Cables of a 4000 A load end on terminal pads, two to a phase, 2000 A each. Set the datum in the middle of the pad's own joint with an upright bar, 120 mm wide. Two M16 bolts, 30 mm left and right, clamp it there in a pack of leaves that reaches up to 42 mm behind the datum.

Phases are 250 mm apart and all six pads should stand evenly spaced, so this one runs rearward 62.5 mm to the side. The same part, turned over, must serve the other side. An insulating comb guides it from about 104 mm behind. Each pad takes six two-hole lugs, back to back, with 14.3 mm holes 44.45 mm apart, and an M6 tap point on its upper edge. The rear cover is 394 mm behind. Build 80 a year.

The pad leaves its joint sideways and must end up square to it, so I bend it on the flat from one copper bar, 120 x 12 mm: 2000 / 1440 = 1.39 A/mm². A bolted corner would add another joint to heat up.

The lap stays flat to the upright bar's edge at 60 mm. With a 20 mm inside radius, the rearward leg then lies at 86 mm. It runs straight to 58 mm, past the pack of leaves, and is joggled in at 30° to 62.5 mm, which gives an even pitch of 125 mm.

The end is 307 mm behind the datum, 87 mm short of the cover. Three pairs of 14.3 mm holes take three lugs on each face. Both edges are tapped M6, 16 mm deep, so one is on top whichever way the pad is turned. The M16 holes are 20 mm to absorb bending errors. Contact faces are nickel plated and the rest is epoxy coated.

The model, in CadQuery:

```python
"""Load pad C."""

import math
import cadquery as cq

POLE_PITCH = 250
BAR_W, BAR_T, BAR_R = 120, 12, 20
BAR_BOLTS = (-30, 30)
BAR_HOLE = 20
LANE_PITCH, SOURCE_GAP = 105, 40
NEAR_LANES = [675 + k * LANE_PITCH for k in range(3)]
FAR_LANES = [y + 3 * LANE_PITCH + SOURCE_GAP for y in NEAR_LANES]
MAIN_LEAVES = (-1.5 * BAR_T, 0.5 * BAR_T)  # middles of a phase's two pads from the lane, which is the middle of their pack; the upright bar's leaves lie between and behind them
PAD_X, PAD_NECK, PAD_SLANT, PAD_END = 86, 58, 30, 1553  # past its riser a pad is joggled in, so that all six stand evenly apart
PAD_PITCH = POLE_PITCH / 2
LUG_HOLE, LUG_PITCH, LUG_COUNT, LUG_END = 14.3, 44.45, 3, 20  # NEMA pad
PAD_TAP, PAD_TAP_DEPTH = 80, 16  # M6 in its edges, from its end


def about(size, middle=0):
    return middle - size / 2, middle + size / 2


def pad_path(lane):
    run = (PAD_X - PAD_PITCH / 2) / math.tan(math.radians(PAD_SLANT))
    return [(-BAR_W / 2, 0), (PAD_X, 0), (PAD_X, PAD_NECK), (PAD_PITCH / 2, PAD_NECK + run), (PAD_PITCH / 2, PAD_END - lane - MAIN_LEAVES[1])]


def at_corners(points):
    return lambda edge: any((edge.Center() - cq.Vector(*p)).Length < 0.01 for p in points)


lane = FAR_LANES[2]

path = pad_path(lane)
x, end = path[-1]

# the two sides of the bar, mitred at the bends
slant = math.tan(math.radians(PAD_SLANT / 2))
mitres = [(0, 1), (-1, 1), (-1, -slant), (-1, -slant), (-1, 0)]
left = [(px + mx * BAR_T / 2, py + my * BAR_T / 2) for (px, py), (mx, my) in zip(path, mitres)]
right = [(px - mx * BAR_T / 2, py - my * BAR_T / 2) for (px, py), (mx, my) in zip(path, mitres)]

pad = (
    cq.Workplane("XY")
    .polyline(right + left[::-1])
    .close()
    .extrude(BAR_W / 2, both=True)
    .edges("|Z")
    .filter(at_corners([left[1], left[2], right[3]]))
    .fillet(BAR_R)
    .edges("|Z")
    .filter(at_corners([right[1], right[2], left[3]]))
    .fillet(BAR_R + BAR_T)
)

bolt_holes = (
    cq.Workplane("XZ")
    .pushPoints([(dx, 0) for dx in BAR_BOLTS])
    .circle(BAR_HOLE / 2)
    .extrude(BAR_T / 2, both=True)
)
lug_holes = (
    cq.Workplane("YZ", origin=(x, 0, 0))
    .pushPoints([(end - LUG_END - k * LUG_PITCH, z) for k in range(LUG_COUNT) for z in about(LUG_PITCH)])
    .circle(LUG_HOLE / 2)
    .extrude(BAR_T / 2, both=True)
)
pad = pad.cut(bolt_holes).cut(lug_holes)

for edge in about(BAR_W):
    tap = cq.Workplane("XY", origin=(x, end - PAD_TAP, edge)).circle(6 / 2).extrude(PAD_TAP_DEPTH, both=True)
    pad = pad.cut(tap)

result = pad
```
